This cover closes the right side of a quadcopter's front bay, which holds a radio receiver. Datum: the front post's axis on the bottom plate's upper face; x outward, y forward, z up.

1. Posts, 5 mm across: at (0, 0), z 0 to 30, and at (6.7, -41.1), z 8.5 to 30.
2. The nose cover lies ahead of y = 5.1 and has lugs on the front post at z 2.4 to 5.4, 10.6 to 12.8, 17.2 to 19.4 and 27 to 30. Push the lowest up with a few newtons, near its root, so that the nose sits tight under the top deck. The deck is 2.5 mm thick, from z = 30 up; its edge runs through (1.2, 4.7), (4.2, 1), (7.6, -14.5), (7.6, -33.5), (10.7, -36.5) and (10.7, -47.5).
3. An arm and its clamp, 8.5 mm high, lie behind y = -37.1.
4. A 1.7 mm antenna whip passes out crosswise at y = -6.5, z = 2.8. The panel is lowered over it.
5. A propeller sweeps to x = 29.
6. The bay needs air; landings bring stalks and knocks.
7. 2,000 a year.

Knocks and the springy push on the nose both ask for a soft material. The panel is moulded in TPU with a wall mostly 1.4 to 2.1 mm thick and bulges only 12 mm beyond the front post.

Two eyes with 5.2 mm bores hold it on each post. On the front post one lies under the nose's lowest lug and the other under its highest. The lowest eye is 2.1 mm thick and carries a ridge 0.8 mm wide, whose top is at 2.7 mm. The lug above leaves only 2.4 mm, so the ridge is squeezed by 0.3 mm. I estimate 7 N when new, to be tested. A whole eye squeezed that far would press much harder on the lug.

Behind y = -36.7 the lower edge steps up over the clamp. The whip's hole opens downward through a flared slot, which finds the whip as the panel comes down. Four rows of slots, 3.3 mm high, let air through and keep thick stalks out.

The part in CadQuery (millimetres):

```python
"""Right front panel, in the aircraft's coordinates: the brief's datum lies at (15.8, 135.5, 13), and the axes point the same way."""

import cadquery as cq

FOOT_H = 13
ARM_T = 6
CLAMP_T = 2.5
TOP_T = 2.5
DECK_GAP = 30
FLOOR = FOOT_H  # upper face of the bottom plate, underside of the arms
ARM_TOP = FLOOR + ARM_T
CLAMP_TOP = ARM_TOP + CLAMP_T
CEILING = FLOOR + DECK_GAP
DECK = CEILING + TOP_T
NOSE_POST = (15.8, 135.5)
SHOULDER_POST = (22.5, 94.4)
POST_D = 5
PLATE_NOSE = [(8, 137.8), (10.5, 140.2), (17, 140.2), (20, 136.5)]
TOP_OUTLINE = [*PLATE_NOSE, (23.4, 121), (23.4, 102), (26.5, 99), (26.5, 88), (23.4, 84.5), (23.4, 74.5), (21.2, 72), (21.2, 28), (24.8, 24),
               (24.8, 13.5), (21.2, 10), (21.2, -34), (24, -36.8), (24, -48), (19.5, -52.5), (19.5, -62.5), (17, -65), (11, -65), (8, -60.5)]
EYE_R = 3.8
EYE_BORE = POST_D + 0.2
EYE_T = 2.4
EYE_MOUTH = 0.5
SEAT_SQUEEZE = 0.3
SEAT_RIDGE_AT, SEAT_RIDGE_W, SEAT_RIDGE_H = (1.8, 2.5), 0.8, 0.6  # its inner end, from the standoff; narrow and near the lug's root, so that it spares the lug
PANEL_WALL = 1.6
FRONT_PANEL_PLAN = [(18.9, 140.4), (25.3, 134), (27.3, 123.5), (27.6, 97), (26.4, 92.4), (22.5, 90.2)]
FRONT_PANEL_EDGE = [(23.2, FLOOR), (27.7, 17), (27.7, 40.6), (24.4, 45)]
FRONT_SLOT_ROWS, FRONT_SLOT_H, FRONT_SLOTS = [19.6, 25.9, 32.2, 38.5], 3.3, [(129.3, 7), (113.4, 18)]  # middle, length
FRONT_PANEL_WINDOW = [(139.2, 20.8), (135.4, 22.5), (135.4, 35), (139.2, 36.8)]
FRONT_PANEL_STEP, FRONT_EYE = 98.8, 37.2
DIPOLE_Y = 129
DIPOLE_Z = 15.8
DIPOLE_D = 1.7


def whole(half):
    """The closed outline of which half is the right side."""
    return [*half, *[(-x, y) for x, y in reversed(half) if x]]


def up(points, z0, z1, grow=0):
    """Extrudes a plan (x, y), grown or shrunk, from z0 to z1."""
    plan = cq.Workplane("XY", origin=(0, 0, z0)).polyline(points).close()
    if grow:
        plan = plan.offset2D(grow, "intersection")
    return plan.extrude(z1 - z0)


def across(points, x0, x1):
    """Extrudes a side view (y, z) from x0 to x1."""
    return cq.Workplane("YZ", origin=(x0, 0, 0)).polyline(points).close().extrude(x1 - x0)


def along(points, y0, y1):
    """Extrudes a front view (x, z) from y0 to y1."""
    return cq.Workplane("XZ", origin=(0, y1, 0)).polyline(points).close().extrude(y1 - y0)


def eye(post, root, z0, z1):
    """A flat lug that reaches from the points root round a standoff."""
    ring = cq.Workplane("XY", origin=(*post, z0)).circle(EYE_R).extrude(z1 - z0)
    return ring.union(up([(post[0], post[1] + EYE_R), *root, (post[0], post[1] - EYE_R)], z0, z1))


def eye_pin(post, face, way):
    """The room for a standoff that enters a row of eyes at the height face, from above (way 1) or below (-1), through a countersunk mouth."""
    r = EYE_BORE / 2
    profile = [(0, -DECK_GAP - 2), (r, -DECK_GAP - 2), (r, -1.5 * EYE_MOUTH), (r + EYE_MOUTH, 0), (r + EYE_MOUTH, 50), (0, 50)]
    return (
        cq.Workplane("XZ", origin=(*post, face))
        .polyline([(x, way * z) for x, z in profile])
        .close()
        .revolve(360, (0, 0, 0), (0, 1, 0))
    )


def front_panel_skin(inset=0):
    """The solid inside the right front panel's outer face, or inside a face inset from it."""
    plan = [(0, FRONT_PANEL_PLAN[0][1] + 18.9), *FRONT_PANEL_PLAN[1:-1], (0, FRONT_PANEL_PLAN[-1][1] - 12.7)]
    (x0, z0), low, high, (x3, z3) = FRONT_PANEL_EDGE
    edge = [(x0, -10), (x0, z0), low, high, (x3, z3), (x3, 70)]
    section = along([(-30, edge[0][1]), *[(x - 1.3 * inset, z) for x, z in edge], (-30, edge[-1][1])], 60, 170)
    return (
        up([(-20, plan[0][1]), *plan, (-20, plan[-1][1])], -10, 70, grow=-inset)
        .intersect(section)
        .intersect(section.rotate((27.7, 121, 0), (27.7, 121, 1), 9))
    )


def make_front_panel_right():
    front, back = FRONT_PANEL_PLAN[0][1], FRONT_PANEL_PLAN[-1][1]
    seat, (ridge_x, ridge_y) = EYE_T + SEAT_SQUEEZE, (a + b for a, b in zip(NOSE_POST, SEAT_RIDGE_AT))
    skin = front_panel_skin()
    panel = skin.cut(front_panel_skin(PANEL_WALL))
    for z, thickness in ((FLOOR, seat - SEAT_RIDGE_H), (FRONT_EYE, EYE_T)):
        panel = panel.union(eye(NOSE_POST, [(19, NOSE_POST[1] + EYE_R), (23.5, NOSE_POST[1] - EYE_R)], z, z + thickness))
    ridge = cq.Workplane("XY", origin=(ridge_x, ridge_y, FLOOR)).box(30 - ridge_x, SEAT_RIDGE_W, seat, centered=(False, True, False))
    panel = panel.union(ridge)  # the nose's seat
    panel = panel.intersect(skin)
    for z in (CLAMP_TOP + 0.2, CEILING - 3 - EYE_T):
        panel = panel.union(eye(SHOULDER_POST, [(26.8, SHOULDER_POST[1] + EYE_R), (25.5, 92.6)], z, z + EYE_T))
    panel = panel.intersect(
        across([(front, FLOOR), (FRONT_PANEL_STEP, FLOOR), (FRONT_PANEL_STEP, CLAMP_TOP + 0.2), (back, CLAMP_TOP + 0.2), (back, CEILING), (103, CEILING),
                (103, FRONT_PANEL_EDGE[-1][1]), (front, FRONT_PANEL_EDGE[-1][1])], 11, 30)
    )
    panel = panel.cut(up(whole(TOP_OUTLINE), CEILING, DECK, grow=0.2))
    panel = panel.cut(eye_pin(NOSE_POST, FRONT_EYE + EYE_T, 1)).cut(eye_pin(SHOULDER_POST, CLAMP_TOP + 0.2, -1))
    for y, length in FRONT_SLOTS:
        slots = (
            cq.Workplane("YZ", origin=(21.8, 0, 0))
            .pushPoints([(y, z) for z in FRONT_SLOT_ROWS])
            .slot2D(length, FRONT_SLOT_H)
            .extrude(30 - 21.8)
        )
        panel = panel.cut(slots)
    panel = panel.cut(across(FRONT_PANEL_WINDOW, 15, 30).edges("|X").fillet(0.8))
    panel = panel.cut(cq.Workplane("YZ", origin=(18, DIPOLE_Y, DIPOLE_Z)).circle((DIPOLE_D + 0.3) / 2).extrude(30 - 18))
    flare = whole([(DIPOLE_D / 2, DIPOLE_Z), (DIPOLE_D / 2, FLOOR + 1), (DIPOLE_D / 2 + 1, FLOOR - 1)])
    return panel.cut(across([(DIPOLE_Y + y, z) for y, z in flare], 18, 30))  # flared, to find the whip


result = make_front_panel_right()
```
